A toy quadcopter of 59 g needs a structure that carries its motors, circuit board and battery bay, and stands on the floor. Datum: the floor under the rotors' middle, z up, y toward the rear.

- Motors: 7 x 16.7 mm cans at (±60, 0) and (0, ±60), front faces at z 20.5, leads from the rear. Each lifts up to 0.27 N.
- Board: 26 x 42 x 0.8 mm, its corners notched 4 mm square, underside at z 17, y -16 to 26, with 1.6 mm holes at (-10.6, 19), (10.6, -9.4), (10.6, 11) and (-10.6, -9.6). A switch at (0, -5.6) and a socket at (9.5, -5.3) face down.
- An upper shell closes it at z 17.5, with 3.4 mm spigots at (±11.9, 24.9) and (±11.9, -14.9). 1.7 mm screws enter the spigots from below, and a snap loop on both sides of each motor needs a lug to catch under, the top of its bar at z 14.2.
- A battery bay hangs below z 13, with 1.4 mm screws at (±9, 3.4) and (±4, 35.3) and 1.3 mm pins at (±5, 3.4). The battery's plug drops into a box at the bay's +x end, which reaches to x 28.2, is open at z 13 and has to be shut. Its two 1.3 mm leads rise at (26.9, 17.25) and (26.9, 24.75) and run to the board at (11.2, 16.1) and (11.2, 19.5).
- Each arm carries four leads and a lamp at radius 39.2.
- 1 m falls; 100,000 a year.

Tray, arms and motor cups are one PA6 moulding, so no joint between tray and motor seat can work loose. PA6 suits thin walls that have to take knocks.

The tray is 29 x 45 mm with a 1 mm floor and 0.8 mm walls. Each arm is an open channel 4.2 mm wide and 4.5 mm high. Full lift on a side arm, 0.27 N x 38.5 mm, stresses it to about 1.6 MPa, so falls govern, and those need testing.

Each cup reaches the floor and ends in three legs, which are the landing feet. Its bore is 6.80 mm in the springy legs and 6.92 to 6.98 mm in the ring above, so the 7 mm can is pressed in and held at both heights. A web under the arm braces the inner leg.

Ribs pinch the leads and pocket the lamp. The mould feeds all four cups, so no arm has to pass the whole shot.

The model, in FreeCAD:

```python
"""Lower frame."""

import math

import FreeCAD as App
import Part
from FreeCAD import Vector

ARM = 60  # from the middle to each rotor axis
ARM_ANGLES = (90, 0, 270, 180)
WALL = 1
THIN = 0.8
DRAFT = 1
PLAY = 0.1
INSIDE_ROUND = 0.25
FLOOR_Z = 13  # underside of tray and arms
SEAM_Z = 17.5  # where the two shells meet
TRAY_HALF, TRAY_FRONT, TRAY_REAR, TRAY_CORNER = 14.5, -17.5, 27.5, 2.5
FLOOR_WINDOW = (-7, 7, 9, 22.5)  # to save weight
ARM_ROOTS = (TRAY_REAR, TRAY_HALF, -TRAY_FRONT, TRAY_HALF)
ARM_W = 4.2
HOOD_W, HOOD_L = 7.2, 7  # each arm widens to the tray
KNEE = 4  # a web under each arm braces the inner leg
CUP_D, CUP_TOP, FOOT_D = 9.2, 18.5, 7.6
CUP_BORE, CUP_RIM, CUP_GRIP = 6.8, 6.92, 2.8  # two bands grip the 7 mm can: one in the springy legs, one in the closed rim
WINDOW_W, WINDOW_TOP = 3, 11  # between the three legs
LEAD_WAY_W, LEAD_WAY_R, LEAD_WAY_Z = 1.6, 4.25, 0.9  # groove for the motor's leads
LUG_W, LUG_OUT, LUG_Z = 1.5, 0.45, 14.4
LAMP_R, LAMP_Z, LAMP_STOP = 39.2, SEAM_Z - 1.4, 0.8  # each arm's lamp sits in a pocket astride the motor's leads, shut in by the cover
CLIP_RS, CLIP_GAP = (26, 50), 1.4  # pairs of ribs in the arms that pinch the leads
BOSS_D, SPIGOT_D, SPIGOT_L = 5.2, 3.4, 1.8
CASE_SCREWS = [(s * (TRAY_HALF - BOSS_D / 2), y) for y in (TRAY_REAR - BOSS_D / 2, TRAY_FRONT + BOSS_D / 2) for s in (1, -1)]
CASE_CLEAR = 2
CASE_HEAD_D, CASE_HEAD_Z = 3.5, FLOOR_Z + 1.5  # the heads are sunk, clear of the battery
BOARD_Z = 17
BOARD_T = 0.8
BOARD_SCREWS = [(-10.6, 19), (10.6, -9.4)]
BOARD_PEGS = [(10.6, 11), (-10.6, -9.6)]
BOARD_PILOT = 1.1
BOARD_HOLE = 1.6
BOARD_BOSS = 3.2
STRING_SOCKET = (9.5, -5.3)  # under the board, open to the outside
STRING_SOCKET_W = 4.25
STRING_SOCKET_T = 3.2
SWITCH_AT = (0, -5.6)
SWITCH_L = 8.5
SWITCH_W = 3.7
SUPPLY_AT = (11.2, 17.8)
SUPPLY_PITCH = 3.4
PACK_Y = 21
PACK_W = 22.8
PACK_NOSE = 22.7
POLES = 5
POLE_PITCH = 2.5
POLE_TAIL = 2.3
HEADER_L = 2.5
POLE_LEAD_Y = 1.5 * POLE_PITCH  # each heavy lead is soldered between two tails
HEADER_FACE = PACK_NOSE + 2 * PLAY
LATCH_T = 1.6
LATCH_GAP = 1.7
RAIL_OUT = LATCH_GAP + LATCH_T  # how far the battery's latch and rail stand out from its side
BAY_HALF = PACK_W / 2 + 3 * PLAY
BAY_END, BAY_END_HALF = HEADER_FACE + HEADER_L + POLE_TAIL + 0.5, (POLES - 1) / 2 * POLE_PITCH + 0.8  # the box round the battery plug's tails
KEEPER_HEAD, KEEPER_SPAN = 20, (PACK_Y - BAY_END_HALF - THIN, TRAY_REAR - TRAY_CORNER - 0.3)  # the lid of that box hangs on the tray by a neck
BAY_SCREWS = [(s * x, PACK_Y + y) for x, y in ((9, -BAY_HALF - RAIL_OUT - 2.6), (4, BAY_HALF + 2.6)) for s in (1, -1)]
BAY_PINS, PIN_D = [(s * 5, BAY_SCREWS[0][1]) for s in (1, -1)], 1.3  # locate the battery bay
MOTOR_L = 16.7
MOTOR_Z = 20.5  # its front face
LAMP_L = 3.2
SUPPLY_WIRE_D = 1.3

X, Y, Z = App.Vector(1, 0, 0), App.Vector(0, 1, 0), App.Vector(0, 0, 1)


def outline(corners, z, inset=0):
    """A polygon with a radius at each corner, at height z and drawn in by the inset."""
    points = [Vector(x, y, z) for x, y, r in corners]
    count = len(points)
    stops = []
    for i, (x, y, r) in enumerate(corners):
        u = (points[i] - points[i - 1]).normalize()
        v = (points[(i + 1) % count] - points[i]).normalize()
        m, n = Vector(-u.y, u.x, 0), Vector(-v.y, v.x, 0)
        corner = points[i] + (m + n) * (inset / (1 + m.dot(n)))
        if r:
            radius = r - inset
            reach = radius * math.tan(u.getAngle(v) / 2)
            start, end = corner - u * reach, corner + v * reach
            centre = start + m * radius
            stops.append((start, centre + (corner - centre).normalize() * radius, end))
        else:
            stops.append((corner,))
    edges = []
    for i, stop in enumerate(stops):
        if len(stop) == 3:
            edges.append(Part.Arc(*stop).toShape())
        edges.append(Part.LineSegment(stop[-1], stops[(i + 1) % count][0]).toShape())
    return Part.Wire(edges)


def oblong(x0, x1, y0, y1, radius=0):
    return [(x0, y0, radius), (x1, y0, radius), (x1, y1, radius), (x0, y1, radius)]


def disc(diameter, x, y, z0, z1, slope=DRAFT):
    """A round prism, narrowing upward by that draft."""
    r = diameter / 2
    return Part.makeCone(r, r - (z1 - z0) * math.tan(math.radians(slope)), z1 - z0, Vector(x, y, z0))


def prism(plan, z0, z1, slope=DRAFT):
    """The plan at height z0, drawn up or down to z1 and narrowing by that draft."""
    base = outline(plan, z0)
    if not slope:
        return Part.Face(base).extrude(Vector(0, 0, z1 - z0))
    inset = abs(z1 - z0) * math.tan(math.radians(slope))
    return Part.makeLoft([base, outline(plan, z1, inset)], True, True)


def turned(profile, x=0, y=0):
    """A solid of revolution about z from (radius, height) points."""
    points = [Vector(r, 0, z) for r, z in profile]
    solid = Part.Face(Part.makePolygon(points + points[:1])).revolve(Vector(0, 0, 0), Z, 360)
    return solid.translated(Vector(x, y, 0))


def wedge(profile, width, along=X, normal=Y):
    """A side profile, drawn out to that width about its plane."""
    points = [along * a + Z * z - normal * (width / 2) for a, z in profile]
    return Part.Face(Part.makePolygon(points + points[:1])).extrude(normal * width)


def spun(solid, angle):
    return solid.rotated(Vector(0, 0, 0), Z, angle)


def at_rotors(solid):
    """A copy at each rotor, its +x pointing away from the middle."""
    return [spun(solid.translated(Vector(ARM, 0, 0)), a) for a in ARM_ANGLES]


def tray_plan(inset=0):
    return oblong(inset - TRAY_HALF, TRAY_HALF - inset, TRAY_FRONT + inset, TRAY_REAR - inset, TRAY_CORNER - inset)


def corner_boss(x, y, reach):
    """Plan of a case screw's boss, which fills its corner of the tray."""
    (x0, x1), (y0, y1) = (sorted((c - math.copysign(reach, c), c + math.copysign(BOSS_D, c))) for c in (x, y))
    return oblong(x0, x1, y0, y1, 1.7)


def arm_plan(root, inset, end):
    """An arm along +x that flares toward the tray's wall."""
    wide, slim = HOOD_W / 2 - inset, ARM_W / 2 - inset
    side = [(root - 2, wide), (root + 0.5, wide), (root + HOOD_L, slim), (end, slim)]
    return [(x, -y, 0) for x, y in side] + [(x, y, 0) for x, y in reversed(side)]


def frame_prism(inset, end, z0, z1):
    """The tray with its four arms."""
    tray = prism(tray_plan(inset), z0, z1)
    arms = [spun(prism(arm_plan(root, inset, end), z0, z1), angle) for angle, root in zip(ARM_ANGLES, ARM_ROOTS)]
    return tray.fuse(arms).removeSplitter()


def motor_cup():
    """A cup with three legs, a rib over the leads' groove, a web to the arm and a lug on each side."""
    r, seat = CUP_D / 2, MOTOR_Z - MOTOR_L
    cup = turned([(0, 0), (FOOT_D / 2 - 0.3, 0), (FOOT_D / 2, 0.4), (r - 0.13, seat), (r, SEAM_Z), (r - 0.04, CUP_TOP), (0, CUP_TOP)])
    rib = prism(oblong(-LEAD_WAY_R - WALL - 0.1, -2, -LEAD_WAY_W / 2 - WALL - 0.1, LEAD_WAY_W / 2 + WALL + 0.1, 0.8), FLOOR_Z + 0.5, 0)
    knee = -LEAD_WAY_R - WALL
    web = wedge([(knee - KNEE, FLOOR_Z + 0.5), (knee + 0.6, FLOOR_Z - KNEE), (knee + 0.6, FLOOR_Z + 0.5)], 2 * WALL)
    web = web.common(prism(oblong(knee - KNEE - 1, knee + 1, -WALL / 2, WALL / 2), FLOOR_Z + 1, FLOOR_Z - KNEE - 1))
    lug = [(r + LUG_OUT, LUG_Z), (r + LUG_OUT, SEAM_Z), (r - 0.2, CUP_TOP - 0.2)]
    lugs = wedge(lug + [(-y, z) for y, z in reversed(lug)], LUG_W, Y, X)
    cup = cup.fuse([rib, web, lugs]).removeSplitter()
    window = wedge([(-WINDOW_W / 2 - 0.2, 0), (WINDOW_W / 2 + 0.2, 0), (WINDOW_W / 2 - 0.1, WINDOW_TOP - 0.7), (WINDOW_W / 2 - 0.7, WINDOW_TOP),
                    (0.7 - WINDOW_W / 2, WINDOW_TOP), (0.1 - WINDOW_W / 2, WINDOW_TOP - 0.7)], r + 1, Y, X)
    window.translate(Vector(r / 2 + 0.5, 0, 0))
    for angle in (0, 120, 240):
        cup = cup.cut(spun(window, angle))
    return cup


def cup_room():
    """The motor's seat, with a lead-in, and the groove up which its leads run."""
    r, rim, seat, band = CUP_BORE / 2, CUP_RIM / 2, MOTOR_Z - MOTOR_L, FLOOR_Z - 0.4
    room = turned([(0, 0), (r - 0.7, 0), (r - 0.5, seat), (r, seat), (r, seat + CUP_GRIP), (rim, band), (rim + 0.01 * CUP_GRIP, band + CUP_GRIP),
                   (rim + 0.1, CUP_TOP - 0.4), (rim + 0.4, CUP_TOP), (0, CUP_TOP)])
    groove = prism(oblong(-LEAD_WAY_R - 0.15, 0, -LEAD_WAY_W / 2 - 0.15, LEAD_WAY_W / 2 + 0.15), CUP_TOP, LEAD_WAY_Z, 0.6)
    mouth = prism(oblong(-CUP_D / 2 - 1, 0, -LEAD_WAY_W / 2 - 0.2, LEAD_WAY_W / 2 + 0.2), CUP_TOP, FLOOR_Z + WALL, 0.6)
    return room.fuse(groove).fuse(mouth).removeSplitter()


def arm_ribs(root):
    """What stands in an arm's channel: the lamp's pocket with its flared mouth, and the clips for the leads."""
    floor, reach = FLOOR_Z + WALL, LAMP_L / 2 + PLAY + LAMP_STOP
    spans = [(LAMP_R - reach, LAMP_R + reach, LEAD_WAY_W - PLAY), *[(r - THIN / 2, r + THIN / 2, CLIP_GAP) for r in CLIP_RS if r > root + HOOD_L + 2]]
    ribs = [prism(oblong(r0, r1, *sorted((s * gap / 2, s * ARM_W / 2))), floor, SEAM_Z - 0.3, 0.6) for r0, r1, gap in spans for s in (1, -1)]
    pocket = prism(oblong(LAMP_R - LAMP_L / 2 - 0.05, LAMP_R + LAMP_L / 2 + 0.05, -ARM_W, ARM_W), LAMP_Z, SEAM_Z, -10)
    return [rib.cut(pocket) for rib in ribs]


def pilot(x, y, top=BOARD_Z):
    """For a 1.4 mm screw, through a boss of the lower shell."""
    a = BOARD_PILOT / 2
    return turned([(0, FLOOR_Z), (a - 0.02, FLOOR_Z), (a + 0.02, top - 0.3), (a + 0.2, top), (0, top)], x, y)


def lower_room():
    """The inside of the lower shell, round its bosses and ribs."""
    floor = FLOOR_Z + WALL
    room = frame_prism(THIN, ARM - CUP_D / 2 - 0.3, SEAM_Z, floor)
    room = room.makeFillet(INSIDE_ROUND, [e for e in room.Edges if e.CenterOfMass.z < floor + 0.01])
    standing = [prism(corner_boss(x, y, BOSS_D / 2), floor, SEAM_Z) for x, y in CASE_SCREWS]
    standing += [disc(BOARD_BOSS, x, y, floor, BOARD_Z) for x, y in BOARD_SCREWS + BOARD_PEGS + BAY_SCREWS[:2]]
    for angle, root in zip(ARM_ANGLES, ARM_ROOTS):
        standing += [spun(rib, angle) for rib in arm_ribs(root)]
    room = room.cut(standing)
    spaces = at_rotors(cup_room())
    for x, y in CASE_SCREWS:  # clearance hole, and the seat of the upper shell's spigot
        a, b, low = CASE_CLEAR / 2, SPIGOT_D / 2 + PLAY, SEAM_Z - SPIGOT_L - PLAY
        spaces.append(turned([(0, CASE_HEAD_Z), (a, CASE_HEAD_Z), (a + 0.02, low), (b, low), (b, SEAM_Z), (0, SEAM_Z)], x, y))
    spaces += [pilot(x, y) for x, y in BOARD_SCREWS + BAY_SCREWS[:2]] + [pilot(x, y, SEAM_Z) for x, y in BAY_SCREWS[2:]]
    span = SUPPLY_PITCH / 2 + SUPPLY_WIRE_D
    spaces.append(prism(oblong(TRAY_HALF - 2, TRAY_HALF + 0.5, SUPPLY_AT[1] - span, SUPPLY_AT[1] + span), SEAM_Z, floor + 0.4))  # for the battery's leads
    return room.fuse(spaces).removeSplitter()


def bay_lugs():
    """Take the battery bay's rear screws, on both sides of the rear arm."""
    (x, y), r = BAY_SCREWS[2], BOARD_BOSS / 2
    return prism(oblong(-x - r, x + r, y - r, y + r, r - 0.1), SEAM_Z, FLOOR_Z)


def plug_keeper():
    """A tongue of the tray's floor that shuts the battery plug in its box, slotted for its two leads."""
    end = BAY_END + THIN
    neck = prism(oblong(TRAY_HALF - 3, KEEPER_HEAD + 2, *KEEPER_SPAN), FLOOR_Z, FLOOR_Z + THIN, 0)
    head = prism(oblong(KEEPER_HEAD, end, KEEPER_SPAN[0], PACK_Y + BAY_END_HALF + THIN, 1.2), FLOOR_Z, FLOOR_Z + THIN, 0)
    keeper = neck.fuse(head).removeSplitter()
    r = (SUPPLY_WIRE_D + 0.4) / 2
    for y in (PACK_Y - POLE_LEAD_Y, PACK_Y + POLE_LEAD_Y):
        slot = Part.makeCylinder(r, THIN, Vector(end - 5 + r, y, FLOOR_Z))
        slot = slot.fuse(Part.makeBox(5, 2 * r, THIN, Vector(end - 5 + r, y - r, FLOOR_Z)))
        keeper = keeper.cut(slot.removeSplitter())
    wall = prism(oblong(TRAY_HALF - 0.5, TRAY_HALF + 0.15, *KEEPER_SPAN), FLOOR_Z, SEAM_Z)  # over it, the wall's draft runs the other way
    return keeper.fuse(wall).removeSplitter()


def floor_opening(at, length, width):
    x, y = at
    return Part.makeBox(length, width, WALL, Vector(x - length / 2, y - width / 2, FLOOR_Z))


def make_lower_frame():
    frame = frame_prism(0, ARM - 3.6, SEAM_Z, FLOOR_Z)
    frame = frame.fuse([*at_rotors(motor_cup()), bay_lugs(), plug_keeper()]).removeSplitter()
    frame = frame.cut(lower_room())
    frame = frame.fuse(board_pegs()).removeSplitter()
    holes = [disc(CASE_HEAD_D, x, y, FLOOR_Z, CASE_HEAD_Z) for x, y in CASE_SCREWS]
    holes += [disc(BOARD_PILOT + 0.4, x, y, FLOOR_Z, FLOOR_Z + 0.3, 45) for x, y in BAY_SCREWS]  # lead-ins
    # openings for the switch, the downward socket with its plug, and the battery bay's pins
    holes.append(prism(oblong(*FLOOR_WINDOW, 2), FLOOR_Z, FLOOR_Z + WALL, 0))
    holes.append(floor_opening(SWITCH_AT, SWITCH_L + 0.4, SWITCH_W + 0.4))
    holes.append(floor_opening(STRING_SOCKET, STRING_SOCKET_W + 0.5, STRING_SOCKET_T + 0.5))
    holes += [Part.makeCylinder(PIN_D / 2 + PLAY, WALL, Vector(x, y, FLOOR_Z)) for x, y in BAY_PINS]
    return frame.cut(holes).removeSplitter()


def board_pegs():
    r, top = BOARD_HOLE / 2 - PLAY, BOARD_Z + BOARD_T + 0.5
    return [turned([(0, BOARD_Z), (r, BOARD_Z), (r, top - 0.3), (r - 0.3, top), (0, top)], x, y) for x, y in BOARD_PEGS]


result = make_lower_frame()
Part.show(result)
```
